Three motor wires of 2 mm must get past a brake and two spinning encoder rings in a small robot joint without touching the rings. Design what guides them. Distances are rearward from the motor housing's rear face; radii are from the joint's axis.

- The windings end at −3, up to radius 25.3; the housing's bore has radius 27.
- A plate from −2.5 to 7 has a slot 9 mm wide, open at its rim (radius 32.5) and round at the inner end, centred at radius 24.5.
- The brake, from 7 to 20, has a notch 9 mm wide with its floor at radius 27.8.
- The rings are 44 mm across, at 24.4 to 26 and at 31.6 to 33.2.
- The surrounding bore has radius 33.

The wires already carry their plug, so they cannot be threaded. In one joint they leave at the rear end; in the other, sideways between 20 and 30 mm. One design serves both: two an arm, 800 a year.

The plug rules out a closed tube, so this is a channel open to the outside, into which the wires are pressed. It has snap edges and a side window, and 800 a year hardly pays for a mould with slides. I print it in PA12 powder, which bends without cracking.

It is 8.7 mm wide for the 9 mm slots and 36 mm long, ending at 33.5, just past the second ring. Its 1 mm back starts at radius 28, 0.2 mm off the notch's floor, and so stays 6 mm from the rings. Inside, 6.7 mm takes three wires side by side.

From the windings the floor climbs at 45° and then turns along the axis over a 6 mm radius, so the wires aren't kinked. Three pairs of keepers leave a 1.6 mm slit, through which a 2 mm wire snaps. One side is open from 20 to 30.5 for the joint where the wires leave early.

CAD program (CadQuery, mm):

```python
"""Lead guide. A channel in the brake plate's slot and the brake's notch. Its back walls the wires off from both encoder rings; they
are pressed in between three pairs of keepers, and leave at its end or by a window in its side. z is the joint's axis and points
forward, x points outward; the motor housing's rear face is at z = -27, so the guide runs from z = -24.5 back to -60.5."""

import cadquery as cq

BEARING_W = 7
STATOR_TOP, END_TURNS = -8, 4
PLATE_SPIGOT = 2.5
PHASE_WIRE = 2
GUIDE_SLOT, GUIDE_R, GUIDE_T, KEEPER_L = 9, 28, 1, 3
LONG_PILLAR = 8
PCB = 1.6
RING_T = 1.6
HEAD_H = 1.5
READ_GAP = 0.5

stator_d = 54
stack = 12
brake_h = 13

body_d = stator_d + 12
lead_r = stator_d / 2 - 2.5
rear_z = STATOR_TOP - stack - END_TURNS - 3
plate_z = rear_z - BEARING_W
brake_z = plate_z - brake_h
reader_z = brake_z - LONG_PILLAR - PCB
output_ring_z = reader_z - HEAD_H - READ_GAP - RING_T

GUIDE_TOP, GUIDE_KNEE, GUIDE_END = rear_z + PLATE_SPIGOT, plate_z + 1.5, output_ring_z - 0.3

width, floor = GUIDE_SLOT - 0.3, GUIDE_R + GUIDE_T
roof, inside, head = floor + PHASE_WIRE + 0.2, width - 2 * GUIDE_T, stator_d / 2 - 0.6

profile = (
    cq.Workplane("XZ")
    .polyline([
        (0, plate_z),
        (GUIDE_R, plate_z),
        (GUIDE_R, GUIDE_END),
        (roof + GUIDE_T, GUIDE_END),
        (roof + GUIDE_T, rear_z - 0.2),
        (head, rear_z - 0.2),
        (head, GUIDE_TOP),
        (0, GUIDE_TOP),
    ])
    .close()
    .extrude(width, both=True)
)
channel = (
    cq.Workplane("XZ")
    .polyline([
        (0, GUIDE_KNEE + floor),
        (floor, GUIDE_KNEE),
        (floor, GUIDE_END),
        (body_d, GUIDE_END),
        (body_d, GUIDE_KNEE + floor),
    ])
    .close()
    .extrude(inside / 2, both=True)
    .edges(cq.selectors.NearestToPointSelector((floor, 0, GUIDE_KNEE)))
    .fillet(3 * PHASE_WIRE)
)

spots = [(roof, 0, z) for z in (plate_z - 1 - KEEPER_L, brake_z, GUIDE_END)]
gaps = cq.Workplane("XY").pushPoints(spots).box(GUIDE_T, 0.8 * PHASE_WIRE, KEEPER_L, centered=(False, True, False))
keepers = cq.Workplane("XY").pushPoints(spots).box(GUIDE_T, inside, KEEPER_L, centered=(False, True, False)).cut(gaps)

window_h = brake_z - GUIDE_END - KEEPER_L
window = cq.Workplane("XY").box(width, width, window_h, centered=False).translate((floor, -width, brake_z - window_h))

guide = (
    cq.Workplane("XY", origin=(body_d / 2, 0, GUIDE_END))
    .slot2D(2 * (body_d / 2 - lead_r) + width, width)
    .extrude(GUIDE_TOP - GUIDE_END)
    .intersect(profile)
    .cut(channel)
    .union(keepers)
    .cut(window)
)

result = guide
```
